- Job: store 2.5 L of light-sensitive reagent, with 10% headspace or more and the level visible.
- Heights are measured down from the rim. Neck to GL45: round thread 44.7 mm over a 42 mm root, pitch 4, starting 4 mm down; bore 30 ±0.3 mm, straight from 1 mm down.
- The cap's plug presses in the bore 2.5 mm down with up to 385 N. Its lip presses on the rim at radius 18.4 to 19.1 mm with up to 230 N and needs a flat there.
- The cap's skirt, 54 mm across, ends 22 mm down; keep 24 mm clear.
- Room: 155 mm square, 320 mm high. A suction tube reaches 320 mm down.
- Full mass with water, without cap: 4.1 kg at most; lifted by hand.
- Contents: water, ethanol, dilute acids, bleach. Washed upside down at up to 70 °C.
- Stands on a 10 degree slope.
- Touching bottles must not rub a label 125 mm high, 0.2 mm thick.
- 100,000 a year.

The contents must be shielded yet visible, and ethanol must not seep out, which points to amber glass. At this volume it is blown in a split mould, with the thread formed in the neck ring, and then annealed.

A round body 140 mm across keeps the wall even and the height to 291 mm. The wall is 3.8 mm at the label and the base 5 mm. The shoulder slopes at 28 degrees so that the inside drains upside down. The base is raised 5 mm inside a standing ring whose outer edge, at radius 48 mm, holds the bottle upright well past 10 degrees.

A panel 0.4 mm deep keeps a label without overlap below two contact bands. The rim is flat from radius 16 to 19.8 mm, which takes the cap's lip. A 57 mm bead serves the tongs in forming and the fingers in lifting; it starts 26.5 mm down, and the lug on it stops at 24. Soda-lime glass takes sudden changes of 30 K at most, so the wash must warm and cool it in steps.

The part in CadQuery (millimetres):

```python
"""Bottle. Heights run up from the standing ring at z = 0; the rim, the brief's datum, is at z = 291."""

import cadquery as cq
from math import radians, sin, tan

thread_d, pitch, root_d = 45, 4, 42  # round thread, 44.7 on the neck and 45.3 in the cap; the neck's is drawn plain at 45
rim_z = 291  # GL45: 24 clear above the lug
bore_d, mouth_radius = 30, 1  # GL45 bore, 30 +/-0.3, and its rounded edge
thread_length = 3 * pitch
thread_top = rim_z - pitch
thread_bottom = thread_top - thread_length
flank = (thread_d - root_d) / 2
bead_d, bead_top, bead_h, bead_flare = 57, 264.5, 6, 3
lug_d, lug_h, lug_x = 3.6, 2.5, -26.5
lug_foot_radius, lug_top_radius = 0.8, 1.5
body_d = 140
neck_d, neck_foot_d, neck_foot_z, neck_radius = 47.5, 51.5, 248, 7
shoulder_angle, shoulder_radius = 28, 36
panel_depth, panel_bottom, panel_top, panel_ramp = 0.4, 45, 188, 3  # label panel between two contact bands
heel_z, heel_radius, heel_lean = 28, 20, 4
seam_d, seam_z, seam_step, seam_ramp = 138, 20, 0.6, 1.5  # blended, where the mould's bottom plate meets its halves
ring_d, push_up, dome_radius = 88, 5, 100  # standing ring and domed base
wall, base_wall = 3.8, 5
body_r, bead_r, root_r, thread_r, bore_r = body_d / 2, bead_d / 2, root_d / 2, thread_d / 2, bore_d / 2
shoulder_z = neck_foot_z - (body_r - neck_foot_d / 2) * tan(radians(shoulder_angle))
room_r = body_r - panel_depth - wall
room_drop = wall * tan(radians(45 - shoulder_angle / 2))  # keeps the wall even over the shoulder
bottle_outside = [
    # base and heel
    (0, push_up), (ring_d / 4, push_up, dome_radius), (ring_d / 2, 0, 15), (seam_d / 2 - heel_lean, 0, heel_radius),
    (seam_d / 2 - seam_step, seam_z - seam_ramp, 5), (seam_d / 2, seam_z, 2), (body_r, heel_z, 100),
    # label panel
    (body_r, panel_bottom - panel_ramp, 15), (body_r - panel_depth, panel_bottom, 15),
    (body_r - panel_depth, panel_top, 15), (body_r, panel_top + panel_ramp, 15),
    # shoulder and neck
    (body_r, shoulder_z, shoulder_radius), (neck_foot_d / 2, neck_foot_z, neck_radius), (neck_d / 2, bead_top - bead_h, 0.8),
    # bead
    (bead_r, bead_top - bead_h + 1, 2.5), (bead_r, bead_top, 1.5), (thread_r, bead_top, 1.5), (root_r, bead_top + bead_flare, 3),
    # thread and rim
    (root_r, thread_bottom - flank, 1), (thread_r, thread_bottom), (thread_r, thread_top), (root_r, thread_top + flank, 1),
    (root_r, rim_z, 1.2),
]
bottle_inside = [
    # bore, throat and shoulder
    (bore_r, rim_z, mouth_radius), (bore_r, bead_top + bead_flare, 30),
    (neck_foot_d / 2 - wall, neck_foot_z - room_drop, neck_radius + wall), (room_r, shoulder_z - room_drop, shoulder_radius - wall),
    # heel and base
    (room_r, heel_z, 50), (room_r - heel_lean, base_wall, heel_radius - wall), (ring_d / 2, base_wall, 10),
    (ring_d / 4, push_up + base_wall, dome_radius), (0, push_up + base_wall),
]


def half_section(corners):
    """A closed outline in the XZ plane with its corners rounded."""
    section = cq.Workplane("XZ").moveTo(*corners[0][:2])
    for before, corner, after in zip(corners, corners[1:], corners[2:] + corners[:1]):
        if len(corner) == 2:
            section = section.lineTo(*corner)
            continue
        point, radius = cq.Vector(*corner[:2]), corner[2]
        back = (cq.Vector(*before[:2]) - point).normalized()
        ahead = (cq.Vector(*after[:2]) - point).normalized()
        half_angle = back.getAngle(ahead) / 2
        setback = radius / tan(half_angle)
        start, end = point + back * setback, point + ahead * setback
        middle = point + (back + ahead).normalized() * (radius / sin(half_angle) - radius)
        section = section.lineTo(start.x, start.y).threePointArc((middle.x, middle.y), (end.x, end.y))
    return section.close()


bottle = half_section(bottle_outside + bottle_inside).revolve(360, (0, 0, 0), (0, 1, 0))
lug = cq.Workplane("XY", origin=(lug_x, 0, bead_top)).circle(lug_d / 2).extrude(lug_h, both=True)
lug_foot = cq.selectors.BoxSelector(
    (lug_x - lug_d, -lug_d, bead_top - lug_h),
    (lug_x + lug_d, lug_d, bead_top + lug_h / 2),
    boundingbox=True,
)
lug_top = cq.selectors.NearestToPointSelector((lug_x, 0, bead_top + lug_h))

result = (
    bottle.union(lug)
    .edges(lug_foot).fillet(lug_foot_radius)
    .edges(lug_top).fillet(lug_top_radius)
)
```
